- Closes the rear of a robot's roll gearbox, over a dry room where cables coil.
- All sizes are about the roll axis; depths are from the gearbox's rear face.
- Rear face: an octagon 171 across flats with 9 mm corner radii, round a 158 mm opening. Eight M4 threads on a 171 mm circle, one at each corner.
- A 38 mm tube passes through the middle and turns ±190°. It ends 4 mm behind the face, in a plastic bush with a 40.2 mm rim.
- A rubber ring on the tube, inside the room, runs its lip on the cover, between 46 and 48 mm diameter.
- Keeps out dust and oil mist; carries no load.
- 1,500 a year.

A flat plate does the whole job, so I cut it by laser from 3 mm DC01 sheet and powder-coat it black. No bends are needed.

The outline repeats the gearbox's octagon, so the edges finish flush. The screws sit in the corners, where there is more metal outside the round opening than at the flats; 4.5 mm holes there still leave about 4 mm to the cover's edge.

The centre hole is 40 mm, 1 mm clear of the turning tube all round. That leaves a ring of flat metal 3 mm wide between the hole and the line where the rubber lip runs, so the lip never meets the cut edge.

Thickness is limited by the bush. The tube ends 4 mm behind the face, so a 3 mm plate stays 1 mm clear of the bush's rim, while a 4 mm plate would rub on it.

The model, in CadQuery:

```python
"""Gearbox back cover."""

from math import pi, tan
import cadquery as cq

CLEARANCE = {3: 3.4, 4: 4.5, 5: 5.5, 6: 6.6, 8: 9, 10: 11, 12: 13.5, 16: 18}  # ISO 273

GEARBOX_FLATS = 171
CONDUIT_D = 38
BACK_COVER_T = 3

result = (
    cq.Workplane("XY")
    .box(GEARBOX_FLATS, GEARBOX_FLATS, BACK_COVER_T, centered=(True, True, False))
    .edges("|Z")
    .chamfer(GEARBOX_FLATS / 2 * (1 - tan(pi / 8)))
    .edges("|Z")
    .fillet(9)
    .faces(">Z")
    .workplane(origin=(0, 0, 0))
    .hole(CONDUIT_D + 2)
    .faces(">Z")
    .workplane(origin=(0, 0, 0))
    .polarArray(171 / 2, 22.5, 360, 8)
    .hole(CLEARANCE[4])
)
```
